The rotary cutter blade of a strapping tool has one end in the frame's closed wall, and this part carries it there. Positions y are in mm from the tool's mid-plane; the wall's outer face is at y −18.5.

- Wall: aluminium, 18.0 mm bore from the outer face to a spot face at y −11.3, which is 19.8 mm wide and faces inward.
- Blade journal: 8.85 mm, ending at y −12.5. An M4 cap screw (head 7 x 4 mm) clamps a 12 x 1 mm washer on that end and keeps the blade from sliding out.
- A lever on the blade turns beside the bush, its face at y −0.6.
- Screw and washer must not stand out of the wall.
- Radial load up to 0.8 kN; the blade turns about 33° and back at each cut.
- 4,000 a year.

Screw and washer have to disappear into the wall, so the bush is also their housing. A recess 13 mm wide takes the washer and the screw's head. Its floor lies at y −12.4, so the journal's end stands 0.1 mm proud of it; the washer clamps on the blade and leaves it free to turn. The outer end stops at y −17.7, inside the wall's face.

The bush is pressed in from inside with 0.05 mm of interference, until a 19.5 mm collar meets the spot face and sets the depth. The collar runs on to y −0.75. That leaves 0.15 mm to the lever and gives the journal 11.65 mm of bearing length. The pressure is only 800 / (8.85 x 11.65) = 8 MPa.

For a short, slow swing, free-cutting steel 11SMnPb30 will do. It is turned from bar, reamed to 9 mm and blackened.

The model, in CadQuery:

```python
"""End bush."""

import cadquery as cq

END_PRESS = 0.05
DISC_D = 18
DISC_Y = -17.7
DISC_RECESS = 13
DISC_FLOOR = -12.4
DISC_BORE = 9
DISC_COLLAR, DISC_SEAT = 19.5, -11.3
BLADE_LEVER_Y = -0.6

COLLAR_Y = BLADE_LEVER_Y - 0.15

# collar, from its free end down to the seat
bush = (
    cq.Workplane("XZ", origin=(0, COLLAR_Y, 0))
    .circle(DISC_COLLAR / 2)
    .extrude(COLLAR_Y - DISC_SEAT)
    .faces(">Y")
    .edges()
    .chamfer(0.3)
)

# press-fit end
bush = (
    bush.faces("<Y")
    .workplane()
    .circle((DISC_D + END_PRESS) / 2)
    .extrude(DISC_SEAT - DISC_Y)
    .faces("<Y")
    .edges()
    .chamfer(0.4)
)

# through bore and recess
result = (
    bush.faces("<Y")
    .workplane()
    .cboreHole(DISC_BORE, DISC_RECESS, DISC_FLOOR - DISC_Y)
)
```
